In a rack rail that adjusts from 595 to 855 mm, this member slides out of a lipped channel and carries the rear end. The channel is 38 mm high and 12 mm deep inside, and its lips leave a 29 mm gap. Measured with the rail closed, from the front post's back face, the member stops against a tongue that ends at 60 mm. At the rear it takes a tongue 31.6 mm high, which widens behind 562.5 mm, with 4 mm rivets at 541 and 553 mm, 10 mm above and below the middle, flared to 6 mm on the member's sliding face; riveting tools are 11 mm wide. The rear latch's tail, when opened, lands on that face at 561 mm. A travel stop with a 3 mm shank stands at 108 mm, 8.5 mm above the middle on both rails, but on right ones the member lies upside down. The channel's own middle-line rivets behind 60 mm stand at 174, 294.5, 415 and 552.5 mm on left rails and at 180, 300.5, 421 and 544 mm on right ones, and must be reached through or past the member. The worst bending is 31 N·m sideways and 24.4 N·m downward. Yearly need: 40,000, for indoor use.

Sideways bending decides the section. A lipped channel of 1.5 mm sheet, 37.6 mm high and 11.6 mm deep, has about 189 mm³, so 31 N·m gives 164 MPa. I choose S355 for its margin, bend it in a progressive die and zinc plate it. The outside sizes leave 0.2 mm of play a side in the guiding channel.

The member runs from 60 to 562.5 mm. Its front end is itself the closed stop. Drawn out by the full 260 mm, it clears every rivet ahead of 320 mm. A 12 mm hole at 370 mm gives access to the ones further back.

There are two stop holes, 8.5 mm above and below the middle, so one piece serves both hands. The four rear rivet holes are countersunk on the sliding face. The lips are cut back there to a 32 mm gap, so the tools reach the rivets. Tools 11 mm wide on rivets 10 mm off the middle take up 31 mm, so a 31 mm gap would leave no clearance at the lips' edges; 32 mm gives the tools 0.5 mm a side.

The part in OpenSCAD (millimetres):

```openscad
// Inner member.

$fn = 96;

SPAN = 595; // the rail's length, closed
LEFT = 1;
RIGHT = -1;
T = 1.5; // sheet thickness
CORNER = 1; // radius of punched corners
RIVET_HOLE = 4.2;
SINK_D = 6;
RIVET_DIE = 11;
OUTER_H = 41;
OUTER_DEEP = 15;
LIP = 6;
PLAY = 0.2;
INNER_H = OUTER_H - 2 * (T + PLAY); // its height
INNER_Y = 2 * T + PLAY; // where its web begins
INNER_START = 60; // closed, it butts on the front tongue
INNER_END = 562.5;
ACCESS_X = 370; // the hole in its web through which the channel's rear middle-line rivets are set
STOP_X = 108;
STOP_Z = 8.5;
STOP_HOLE = 3.2;
TONGUE_RIVET_Z = 10;
TONGUE_RIVETS = [for (x = [42, 54], side = [-1, 1]) [x, side * TONGUE_RIVET_Z]];
LIP_NOTCH = 2 * TONGUE_RIVET_Z + RIVET_DIE + 1; // over these rivets the lips are cut back for the riveting tools, with 0.5 a side

INNER_LIP_Y = OUTER_DEEP - PLAY; // outer face of the lips
INNER_DEEP = INNER_LIP_Y - INNER_Y;
INNER_MIDDLE = (INNER_Y + INNER_LIP_Y) / 2;
INNER_HOLES = [
    [ACCESS_X, 0, RIVET_DIE + 1],
    for (hand = [LEFT, RIGHT]) [STOP_X, hand * STOP_Z, STOP_HOLE]
];
INNER_RIVETS = [for (p = TONGUE_RIVETS) [SPAN - p[0], p[1]]];

eps = 0.01;

// Places children drawn in x and z, with their own z to -y, out of the web's sliding face.
module face_at(y) {
    translate([0, y, 0]) rotate([90, 0, 0]) children();
}

// Extrudes a section in y and z over the member's length.
module bar() {
    translate([INNER_START, 0, 0])
        rotate([90, 0, 90])
            linear_extrude(INNER_END - INNER_START) children();
}

module rounded_rect(size, r) {
    offset(r = r) offset(delta = -r) square(size, center = true);
}

// lipped channel: a rounded tube, opened between the lips
module section() {
    difference() {
        translate([INNER_MIDDLE, 0]) rounded_rect([INNER_DEEP, INNER_H], 2 * T);
        translate([INNER_MIDDLE, 0]) rounded_rect([INNER_DEEP - 2 * T, INNER_H - 2 * T], T);
        translate([INNER_LIP_Y, 0]) square([4 * T, INNER_H - 2 * LIP], center = true);
    }
}

module notch() {
    face_at(INNER_LIP_Y)
        translate([SPAN, 0, -eps])
            linear_extrude(2 * T + eps) // deeper than the sheet, as the notch runs 0.2 into the bends
                rounded_rect([2 * INNER_START, LIP_NOTCH], CORNER);
}

// A hole through the web, down from its sliding face.
module hole(d) {
    translate([0, 0, -T - eps]) cylinder(h = T + 2 * eps, d = d);
}

module csk_hole(d, sink_d) {
    hole(d);
    // 90 degree countersink
    translate([0, 0, -sink_d / 2])
        cylinder(h = sink_d / 2 + eps, r1 = 0, r2 = sink_d / 2 + eps);
}

module inner_member() {
    difference() {
        bar() section();

        notch();

        face_at(INNER_Y) {
            for (h = INNER_HOLES)
                translate([h[0], h[1], 0]) hole(h[2]);
            for (p = INNER_RIVETS)
                translate([p[0], p[1], 0]) csk_hole(RIVET_HOLE, SINK_D);
        }
    }
}

inner_member();
```
